Each of a crawler's four driven wheels gets its torque from its own 06B chain and a 24-tooth sprocket, which is 100 sprockets a year. The wheel's shaft is 20 mm in diameter with a 6 × 6 × 14 key, and ends 19.4 mm from the spacer against which the sprocket sits. An M6 screw and a 26 mm washer clamp it from the end, and must not bottom on the shaft. The front and rear chains run in different planes: their middles are 2.65 mm and 17.15 mm from the spacer. Peak torque is 20 N m. The case is greased, but water can get in and stand there.

The two chain planes invite two sprockets, but one can do both jobs. The toothed disc is 5.3 mm wide at one end of a hub 19.8 mm long overall, so its middle is 2.65 mm from one face and 17.15 mm from the other. Turned end for end, the same piece serves front and rear wheels. The length also stands 0.4 mm past the shaft, so the washer clamps the sprocket.

Water in the case rules out plain steel, hence stainless 303: turned, then milled for the teeth and broached for the key. At 20 N m the key carries 2 kN. Its 8 mm of straight side stands 2.5 mm out of the shaft, so it bears 100 MPa.

The hub is 32 mm across, which leaves 3.2 mm over the keyway. Six 11 mm holes on a 48 mm circle lighten the disc between hub and teeth.

The part in CadQuery (millimetres):

```python
"""Wheel sprocket."""

import math
import cadquery as cq


def polar(r, angle):
    return r * math.cos(math.radians(angle)), r * math.sin(math.radians(angle))


# Chain 06B, ISO 606
PITCH = 9.525
ROLLER = 6.35
TOOTH = 5.3
PIN_L = 13.5


def pitch_radius(pitch, teeth):
    return pitch / 2 / math.sin(math.pi / teeth)


def tip_diameter(pitch, teeth):
    return round(2 * pitch_radius(pitch, teeth) * math.cos(math.pi / teeth) + 0.6 * pitch, 1)


def sprocket_outline(pitch, roller, teeth):
    """Roller seats, one on +Y, and flanks struck from the next seat; the blank cuts off the tips."""
    r, seat = pitch_radius(pitch, teeth), round(roller * 0.515, 2)
    chord, swing, step = r * math.cos(math.pi / teeth), pitch - seat, 360 / teeth
    flank = [(h, math.sqrt(swing**2 - h**2) - pitch / 2) for h in (0, 0.2 * pitch, 0.36 * pitch)]
    (h0, w0), (h1, w1), (h2, w2) = flank

    def at(up, along, turn):
        x = chord + up
        return polar(math.hypot(x, along), turn + math.degrees(math.atan2(along, x)))

    outline = cq.Workplane("XY").moveTo(*at(h0, -w0, 90 + step / 2))
    for k in range(teeth):
        turn = 90 + (k + 0.5) * step
        outline = (
            outline.threePointArc(at(h1, -w1, turn), at(h2, -w2, turn))
            .lineTo(*at(h2, w2, turn))
            .threePointArc(at(h1, w1, turn), at(h0, w0, turn))
            .threePointArc(polar(r - seat, turn + step / 2), at(h0, -w0, turn + step))
        )
    return outline.close()


WHEEL_TEETH = 24
CHAIN_GAP = PIN_L + 1
WHEEL_SPROCKET_L = CHAIN_GAP + TOOTH
TIP_R = tip_diameter(PITCH, WHEEL_TEETH) / 2
HUB_R = 32 / 2
BORE_R = 20 / 2
EDGE = 0.5
KEYWAY_W, KEYWAY_REACH = 6, 12.8

# The half section of the turned blank
blank = (
    cq.Workplane("XZ")
    .polyline([
        (BORE_R + EDGE, 0),
        (TIP_R - EDGE, 0),
        (TIP_R, EDGE),
        (TIP_R, TOOTH - EDGE),
        (TIP_R - EDGE, TOOTH),
        (HUB_R, TOOTH),
        (HUB_R, WHEEL_SPROCKET_L - EDGE),
        (HUB_R - EDGE, WHEEL_SPROCKET_L),
        (BORE_R + EDGE, WHEEL_SPROCKET_L),
        (BORE_R, WHEEL_SPROCKET_L - EDGE),
        (BORE_R, EDGE),
    ])
    .close()
    .revolve(360, (0, 0, 0), (0, 1, 0))
)

teeth = sprocket_outline(PITCH, ROLLER, WHEEL_TEETH).extrude(WHEEL_SPROCKET_L)
keyway = cq.Workplane("XY").center(0, KEYWAY_REACH / 2).rect(KEYWAY_W, KEYWAY_REACH).extrude(WHEEL_SPROCKET_L)
holes = cq.Workplane("XY").polarArray(48 / 2, 0, 360, 6).circle(11 / 2).extrude(TOOTH)

result = blank.intersect(teeth).cut(keyway).cut(holes)
```
